- Job: carries the screw of a table clamp. It slides by hand on an upright and must lock there by friction alone once the screw presses.
- Datum: the upright's axis.
- Upright: steel, 28 x 11 mm, narrow edges on a 28 mm circle, corners R3, the 28 mm width pointing at the screw.
- Screw: parallel to the upright at 154 mm. Right-hand 30° trapezoidal thread, 16.5 x 5, core 12.
- On the screw, 85 mm apart, sit a handle above (end face 19.8 inside, 23.4 outside) and a pad below (21 mm hub, R3 shoulder). Both stop against the arm, and 55 mm of travel must remain.
- Load: 5,000 N upwards along the screw. The lock must hold at a friction coefficient of 0.10.
- Room: 35 mm behind the datum, 50 mm wide.
- Welding spatter; 10,000 a year.

The lock depends on how far apart the eye's two contacts lie. The eye is 28.4 x 11.4 and bears over 21 mm, so it needs a coefficient of 21 / (2 x 154) = 0.068. A funnel widens its lowest 3.6 mm, which puts solid metal below the lower contact, where 37 kN presses.

The beam sees about 700 MPa some 58 mm from the datum (480 N m on roughly 690 mm³). That calls for tempered 42CrMo4, and the volume pays for forging dies. A flat parting, 7° of draft and rounded corners let it leave the dies. The beam is deepest at the eye, where the moment is greatest, and a trough 7.5 deep lightens its underside.

The boss is 27 across and 25.5 high, leaving 60 mm of screw travel. Its top is forged 1 mm high and faced. The thread has 0.25 of crest play, and 18 mm countersinks lead it in at both ends.

The part in CadQuery (millimetres):

```python
"""Arm."""

import math
import cadquery as cq

RAIL_W = 28
RAIL_T = 11
RAIL_R = 3
THROAT = 140
REACH = THROAT + RAIL_W / 2
DRAFT = 7
CORNER_R = 1.5
BLEND_R = 3
ROOT_R = 1
SLOPE = math.tan(math.radians(DRAFT))
EYE_PLAY = 0.2  # a side
EYE_TOP, ARM_UNDER, RIM_TOP = 14.5, 8, 4
FUNNEL_W, FUNNEL_DEPTH, FUNNEL_DRAFT = 1.3, 6, 20
RIM_PLAN = (-23, 10, 26, 12, 40)
CHEEK_PLANS = {0: (-20.5, 8, 22.5, 18, 40), EYE_TOP: (-18.5, 6.5, 19, 8, 20)}
NOSE_W = 13
BEAM_W = {10: 20.5, REACH - 6: 18}  # width at x
HUMP = [(11, 13), (16, 18.5), (23, 18.5)]  # (x, height)
FLANK_TOP = [(42, 13.5), (58, 9.5), (80, 7), (110, 5.2), (REACH, 3.5)]
SPINE = {24: (15, 14.8), REACH - 6: (13.5, 10.5)}  # the round back at x: width, height
TROUGH_X, TROUGH_L, TROUGH_W, TROUGH_DEPTH, TROUGH_R, TROUGH_DRAFT = 79, 110, 11, 7.5, 3.5, 10
BOSS_D, BOSS_TOP, BOSS_UNDER, BOSS_STOCK = 27, 17, 8.5, 1
THREAD_D = 16.5
CORE_D = 12
CREST_PLAY = 0.25  # as in ISO 2904
NUT_D, NUT_CORE_D, NUT_SINK_D = THREAD_D + 2 * CREST_PLAY, CORE_D + 2 * CREST_PLAY, 18


def rail_outline(play=0):
    r = RAIL_W / 2 + play
    y = RAIL_T / 2 + play
    x = math.sqrt(r**2 - y**2)
    outline = (
        cq.Workplane("XY")
        .moveTo(-x, -y)
        .lineTo(x, -y)
        .threePointArc((r, 0), (x, y))
        .lineTo(-x, y)
        .threePointArc((-r, 0), (-x, -y))
        .wire()
        .val()
    )
    return outline.fillet2D(RAIL_R + play, outline.Vertices())


def eye_plan(heel, heel_r, width, shoulder, nose):
    half = [(heel, -width / 2), (shoulder, -width / 2), (nose, -NOSE_W / 2)]
    points = [*half, *[(x, -y) for x, y in reversed(half)]]
    plan = cq.Wire.makePolygon([(x, y, 0) for x, y in points], close=True)
    return plan.fillet2D(heel_r, [v for v in plan.Vertices() if v.X < nose - 1])


def drafted(width, *heights):
    """Half a forged section that is so wide at the parting plane."""
    return [(width / 2 - SLOPE * abs(z), z) for z in heights]


def both_sides(half):
    return [*half, *[(-u, v) for u, v in reversed(half)]]


def spine_section(x, width, height):
    shoulder, foot = drafted(width, height - 0.4 * width, 0)
    return (
        cq.Workplane("YZ", origin=(x, 0, 0))
        .moveTo(*shoulder)
        .lineTo(*foot)
        .lineTo(-foot[0], foot[1])
        .lineTo(-shoulder[0], shoulder[1])
        .threePointArc((0, height), shoulder)
        .wire()
        .val()
    )


def pending(*wires):
    """A workplane with these wires, ready to extrude or loft."""
    return cq.Workplane("XY").newObject(wires).toPending()


def at_height(wire, z):
    return wire.moved(cq.Location(cq.Vector(0, 0, z)))


def seams(body, *parts):
    """The edges of the body where its parts meet."""
    old = cq.Compound.makeCompound([e for part in parts for e in part.edges().vals()])
    return body.edges().filter(
        lambda e: old.distance(cq.Vertex.makeVertex(*e.positionAt(0.5).toTuple())) > 1e-3
    )


def arm_forging():
    """The arm as forged, with stock on top of the boss."""
    sections = [
        cq.Wire.makePolygon(
            [(x, u, v) for u, v in both_sides(drafted(width, -ARM_UNDER, 0, BOSS_D))], close=True
        )
        for x, width in BEAM_W.items()
    ]
    side = (
        cq.Workplane("XZ", origin=(0, BOSS_D, 0))
        .moveTo(*HUMP[-1])
        .spline(FLANK_TOP, tangents=[(1, 0), (1, -0.04)], includeCurrent=True)
        .lineTo(REACH, -BOSS_D)
        .lineTo(HUMP[0][0], -BOSS_D)
        .lineTo(*HUMP[0])
        .lineTo(*HUMP[1])
        .close()
        .extrude(2 * BOSS_D)
        .edges(cq.selectors.NearestToPointSelector((HUMP[1][0], 0, HUMP[1][1])))
        .fillet(BLEND_R)
    )
    beam = (
        cq.Workplane(obj=cq.Solid.makeLoft(sections, True))
        .intersect(side)
        .edges()
        .filter(
            lambda e: abs(e.Center().z) > 1
            and abs(e.Center().y) > 1
            and HUMP[0][0] + 1 < e.Center().x < THROAT
        )
        .fillet(CORNER_R)
    )

    spine = cq.Workplane(
        obj=cq.Solid.makeLoft([spine_section(x, *size) for x, size in SPINE.items()], True)
    )

    rim = (
        pending(eye_plan(*RIM_PLAN))
        .extrude(RIM_TOP, taper=DRAFT)
        .union(pending(eye_plan(*RIM_PLAN)).extrude(-ARM_UNDER, taper=DRAFT))
        .edges("<Z or >Z")
        .fillet(CORNER_R)
    )

    cheeks = (
        pending(*[at_height(eye_plan(*plan), z) for z, plan in CHEEK_PLANS.items()])
        .loft()
        .faces(">Z")
        .edges()
        .fillet(CORNER_R)
    )

    top = BOSS_TOP + BOSS_STOCK
    boss = (
        cq.Workplane("XZ", origin=(REACH, 0, 0))
        .polyline([(0, -BOSS_UNDER), *drafted(BOSS_D, -BOSS_UNDER, 0, top), (0, top)])
        .close()
        .revolve(360, (0, 0, 0), (0, 1, 0))
        .faces(">Z")
        .edges()
        .fillet(BLEND_R)
        .faces("<Z")
        .edges()
        .fillet(CORNER_R)
    )

    trough = (
        cq.Workplane("XY", origin=(TROUGH_X, 0, -ARM_UNDER))
        .slot2D(TROUGH_L, TROUGH_W)
        .extrude(TROUGH_DEPTH, taper=TROUGH_DRAFT)
        .faces(">Z")
        .edges()
        .fillet(TROUGH_R)
    )

    funnel = (
        pending(at_height(rail_outline(EYE_PLAY + FUNNEL_W), -ARM_UNDER))
        .extrude(FUNNEL_DEPTH, taper=FUNNEL_DRAFT)
        .faces(">Z")
        .edges()
        .fillet(CORNER_R)
    )

    back = seams(spine.union(boss), spine, boss).filter(lambda e: e.Center().z > 1).fillet(BLEND_R)
    forging = seams(back.union(beam), back, beam).fillet(ROOT_R)
    return forging.union(rim).union(cheeks).cut(trough).cut(funnel)


eye = pending(at_height(rail_outline(EYE_PLAY), -BOSS_D)).extrude(2 * BOSS_D)
stock = cq.Workplane("XY", origin=(REACH, 0, BOSS_TOP)).circle(BOSS_D / 2).extrude(2 * BOSS_STOCK)
boss_top = cq.Workplane("XY", origin=(REACH, 0, BOSS_TOP))
boss_under = cq.Workplane(cq.Plane((REACH, 0, -BOSS_UNDER), (1, 0, 0), (0, 0, -1)))

arm = (
    arm_forging()
    .cut(eye)
    .cut(stock)
    .copyWorkplane(boss_top)
    .pushPoints([(0, 0)])
    .hole(NUT_D)  # tapped for the spindle; the trapezoidal thread is drawn plain
    .copyWorkplane(boss_top)
    .pushPoints([(0, 0)])
    .cskHole(NUT_CORE_D, NUT_SINK_D, 90)
    .copyWorkplane(boss_under)
    .pushPoints([(0, 0)])
    .cskHole(NUT_CORE_D, NUT_SINK_D, 90)
)

result = arm
```
